The load of a toy train's carriage is a block that a toddler lifts off and puts back, and on which sellers burn a child's name.

- It slides down over two upright dowels, 7.9 mm across, 26 mm apart along the carriage and 46 mm tall, onto a deck of 63 x 30 mm.
- A roof 8 mm thick goes on top, and the dowel tips must still show above it.
- Wheels rise 7 mm above the deck on both sides, with 31.6 mm between them.
- Both long sides offer a flat, pale face of at least 45 x 30 mm.
- It may not fit a cylinder 31.7 mm across and 57.1 mm deep.
- It must never jam, even after a damp season.
- 40,000 a year.

Pale wood that takes burnt lettering points to pine under clear varnish. The block is 52 x 26 x 35 mm. Its sides leave about 51 x 34 mm flat, and the dowels still show 46 - 35 - 8 = 3 mm above the roof. Its smallest section, 26 x 35 mm, is 43 mm across the corners, so it cannot enter the cylinder.

The two through holes are 9.3 mm across, 1.4 mm looser than the dowels. That absorbs errors of pitch as well as swelling. They lie 26 mm apart along the grain, the direction in which wood moves least. At least 8.3 mm of wood is left around them. Even pushed or twisted by its play, the block stays clear of the wheels.

It is crosscut from moulded strip and drilled in a jig. All outer edges have a 0.5 mm radius, so the sawn ends need only tumbling, not routing.

CAD program (OpenSCAD, mm):

```openscad
// Block.

$fn = 96;

DOWEL_PITCH = 26;
BLOCK_L = 52;
BLOCK_W = 26;
BLOCK_H = 35;
BLOCK_EDGE_R = 0.5;
STACK_HOLE_D = 9.3;

eps = 0.01;

// Two places on the centre line, a pitch apart.
module pair(pitch) {
    for (x = [-pitch / 2, pitch / 2])
        translate([x, 0, 0])
            children();
}

// Box on the XY plane, centred in x and y, with every edge rounded.
module rounded_box(l, w, h, r) {
    hull()
        for (x = [-l / 2 + r, l / 2 - r],
             y = [-w / 2 + r, w / 2 - r],
             z = [r, h - r])
            translate([x, y, z])
                sphere(r = r);
}

difference() {
    rounded_box(BLOCK_L, BLOCK_W, BLOCK_H, BLOCK_EDGE_R);

    pair(DOWEL_PITCH)
        translate([0, 0, -eps])
            cylinder(d = STACK_HOLE_D, h = BLOCK_H + 2 * eps);
}
```
